Please design the end piece that joins a robot's forearm rod to a 14 mm ball. It moves all day, so grams count. Twelve per robot, 144 a year.

Datum is the ball's centre, with z along the rod. The ball's stud leaves square to the rod and can lean up to 31° toward or away from it; its neck is 8 mm thick, and a 12 mm collar begins 19.5 mm out. Only the half of the ball away from the stud may be covered. A plastic liner ring, 17 mm outside and 5 mm high, lies round that half, and the ball stands 7 mm deep in it.

The rod is a carbon tube, 20 mm outside and 17 inside, starting at z = 52. An 8 mm pin crosses the axis at z = 42, square to rod and stud. Two springs pull on it with 70 N each and hold the joint together. The rod pushes or pulls with up to 510 N. Dry, dusty air.

Most of this piece is round, so I turn it from 6061 bar at 22 mm and mill only the cup side. Aluminium keeps it light, and anodising protects it.

The end is a ball of 11 mm radius. A flat through the ball's centre leaves the open half free for the stud. From z = 11 the flat runs out at 30° to the rod, so the leaning neck stays clear, and the full round is back at z = 30, before the pin's hole.

The liner is pressed into a seat 17 mm across and 5 mm deep. A further 11 mm recess goes to 7.5 mm depth, so the ball's pole never touches.

The weakest section lies across the liner's seat, where about 77 mm² is left. A pull of 510 N acts some 6.5 mm off its centre and gives about 40 MPa, which 6061-T6 takes easily.

A spigot 16.9 mm across and 20 mm long is bonded into the tube with a 0.05 mm glue gap. It is drilled out to 13 mm to save weight. The pin's hole is reamed.

The model, in CadQuery:

```python
"""Socket. About the ball's centre; the rod runs along z, and the cup lies on the +x side."""

import math
import cadquery as cq

BOND_GAP = 0.1
ROD_D, ROD_WALL = 20, 1.5
SOCKET_D, SOCKET_L, SOCKET_FLAT, SOCKET_SLOPE = 22, 52, 11, 30
SOCKET_SPIGOT_L, SOCKET_BORE, SOCKET_BORE_L = 20, 13, 19
LINER_D = 17
LINER_H = 5
RELIEF_D = 11
RELIEF_H = 7.5
PIN_D = 8
PIN_AT = 42


def drill_point(d):
    return d / 2 / math.tan(math.radians(59))


def drilled(d, depth):
    """The room that a twist drill leaves, down from z = 0."""
    return (
        cq.Workplane("XZ")
        .polyline([(0, 0), (0, -depth - drill_point(d)), (d / 2, -depth), (d / 2, 0)])
        .close()
        .revolve(360, (0, 0), (0, 1))
    )


SOCKET_END, SOCKET_SPIGOT_D = SOCKET_L + SOCKET_SPIGOT_L, ROD_D - 2 * ROD_WALL - BOND_GAP

run = SOCKET_D / math.tan(math.radians(SOCKET_SLOPE))
mid = SOCKET_D / 2 * math.sqrt(0.5)

socket = (
    cq.Workplane("XZ")
    .moveTo(0, -SOCKET_D / 2)
    .threePointArc((mid, -mid), (SOCKET_D / 2, 0))
    .lineTo(SOCKET_D / 2, SOCKET_L - 0.8)
    .lineTo(SOCKET_D / 2 - 0.8, SOCKET_L)
    .lineTo(SOCKET_SPIGOT_D / 2, SOCKET_L)
    .lineTo(SOCKET_SPIGOT_D / 2, SOCKET_END - 0.5)
    .lineTo(SOCKET_SPIGOT_D / 2 - 0.5, SOCKET_END)
    .lineTo(0, SOCKET_END)
    .close()
    .revolve(360, (0, 0), (0, 1))
)

back = (
    cq.Workplane("XZ")
    .polyline([(0, -SOCKET_D), (0, SOCKET_FLAT), (-SOCKET_D, SOCKET_FLAT + run), (-SOCKET_D, -SOCKET_D)])
    .close()
    .extrude(SOCKET_D, both=True)
)
liner = cq.Workplane("YZ").circle(LINER_D / 2).extrude(LINER_H)
relief = cq.Workplane("YZ").circle(RELIEF_D / 2).extrude(RELIEF_H)
bore = drilled(SOCKET_BORE, SOCKET_BORE_L).translate((0, 0, SOCKET_END))
pin = cq.Workplane("XZ", origin=(0, 0, PIN_AT)).circle(PIN_D / 2).extrude(SOCKET_D, both=True)

result = socket.cut(back).cut(liner).cut(relief).cut(bore).cut(pin)
```
